Close the top of a rover's chassis box and carry its electronics. Positions are x, y in mm from the box's middle.

- Room: 790 × 260, between deck rails and beams; it must lift straight out.
- Twelve M5 nuts at (±379, ±75) and at x = −105, 15, 135, 255 on y = ±116. Each may be 0.4 out of place. Spacers 4 high stand on them, in a foam gasket 16 wide that is squeezed from 6 to 4.
- M4 screws from below: (−325, −58), (−185, −58), (−88, 12), (−88, 68), (205, −55), (295, −55), (5, −50), (105, −50), (−338, 72), (−162, 72).
- 22 mm push buttons at (205, 75) and (160, 75).
- M12 couplers with an M16 thread at (−100, −96), (165, −20), (−60, −96).

Load is 10 kg near the middle plus 4 kg of electronics, at up to 3.5 g, outdoors. Two a year.

Everything mounts through the lid, so a flat plate is enough: 5052 aluminium, laser-cut with all 27 holes in one run and no bends. At 784 × 258 mm it leaves 3 mm to each rail and 1 mm to each beam.

Thickness is 2.5 mm. Taking a strip 232 mm wide across the 232 mm between screw rows, all 14 kg at 3.5 g gives 481 × 232 / 4 = 27,900 N mm. Divided by 232 × 2.5² / 6 = 242 mm³, that is 115 MPa, below the sheet's yield of about 190.

The M5 holes are 5.8 mm, which gives the 0.4 mm of play that the nuts need. M4 holes are 4.5, button holes 22.3 and coupler holes 16.3 mm. The corners are rounded to 4 mm.

The model, in CadQuery:

```python
"""Lid."""

import cadquery as cq

CLEAR = {3: 3.4, 4: 4.5, 5: 5.5, 6: 6.6, 8: 9, 10: 10.5}
BOX_Y = 130
LID_T = 2.5
GASKET_X = 379
GASKET_Y = 116
LID_X = 392
LIP_SCREWS, FLANGE_SCREW_X = [(sx * GASKET_X, sy * 75) for sx in (-1, 1) for sy in (-1, 1)], (-105, 15, 135, 255)
LID_SCREWS = LIP_SCREWS + [(x, sy * GASKET_Y) for sy in (-1, 1) for x in FLANGE_SCREW_X]
SMALL_SOCKET_HOLE = 16.3
LID_UNITS = {"Computer": ((-255, -58), (180, 130, 65), 140), "Network hub": ((-88, 40), (30, 84, 116), 0), "Stop radio": ((250, -55), (120, 80, 36), 90), "Camera hub": ((55, -50), (130, 76, 50), 100)}
STOP_AT, RESET_AT, STOP_HOLE = (205, 75), (160, 75), 22.3  # their contacts hang into the box, 25 to the side of the battery in it
LID_SOCKETS = {"Power": (-100, -96), "Stop": (165, -20), "Network": (-60, -96)}  # M12 couplers through the lid, each with its own coding
CASE_AT = (-250, 72)
CASE_SCREW = 88


def unit_screws(units):
    """Two screws under each bought unit, along x, or along y if it is narrow."""
    return [(x + way * span / 2, y + way * (0 if span else size[1] / 3)) for (x, y), size, span in units.values() for way in (-1, 1)]


CASE_SCREWS = [(CASE_AT[0] + way * CASE_SCREW, CASE_AT[1]) for way in (-1, 1)]
LID_SCREW_HOLE = 5.8  # ISO 273 coarse; the nuts' holes are drilled from one jig once the chassis is welded

result = (
    cq.Workplane("XY")
    .box(2 * LID_X, 2 * BOX_Y - 2, LID_T, centered=(True, True, False))
    .edges("|Z")
    .fillet(4)
    .faces(">Z")
    .workplane(origin=(0, 0, 0))
    .pushPoints(LID_SCREWS)
    .hole(LID_SCREW_HOLE)
    .pushPoints(unit_screws(LID_UNITS) + CASE_SCREWS)
    .hole(CLEAR[4])
    .pushPoints([STOP_AT, RESET_AT])
    .hole(STOP_HOLE)
    .pushPoints(list(LID_SOCKETS.values()))
    .hole(SMALL_SOCKET_HOLE)
)
```
